A winding machine of 480 kg stands on four legs of steel tube, 100 × 50 mm outside with 2.5 mm walls and 4 mm corner radii. This part closes the lower end of a leg and passes its load to a levelling foot, whose M20 stud stands on the tube's axis, is locked from below by a nut, and may rise 30 mm into the tube. On an uneven floor two feet may carry everything, 2.4 kN each; 480 pieces are needed a year.

The part has to carry 2.4 kN from the tube's walls to one M20 stud in the middle. I use a plate of S235, which welds readily to the tube, and cut it by laser. Its outline repeats the tube's, 100 × 50 with 4 mm corners, so nothing juts out past the leg.

The thread sets the thickness. 20 mm gives the stud one diameter of engagement. Bending hardly matters: across the 45 mm inside the tube the moment is 2400 × 45 / 4 = 27 000 N mm, and on the 80 mm left beside the hole that makes about 5 MPa.

The hole goes right through, so the stud can rise into the tube as the machine is levelled. It is drilled and tapped after welding, which keeps heat and spatter off the thread. Tumbling takes off the laser's burrs before welding, and a hand tool those at the thread's mouth. The plate is powder coated with the frame, with the thread plugged, as powder on its flanks would jam the stud.

CAD program (CadQuery, mm):

```python
"""Foot plate."""

import cadquery as cq

LEG_W = 100
TUBE = 50
FOOT_PLATE_T = 20

# A block with round upright corners.
plate = (
    cq.Workplane("XY")
    .rect(LEG_W, TUBE)
    .extrude(FOOT_PLATE_T)
    .edges("|Z")
    .fillet(4)
    .faces(">Z")
    .workplane(origin=(0, 0, FOOT_PLATE_T))
    .hole(20)
)

result = plate
```
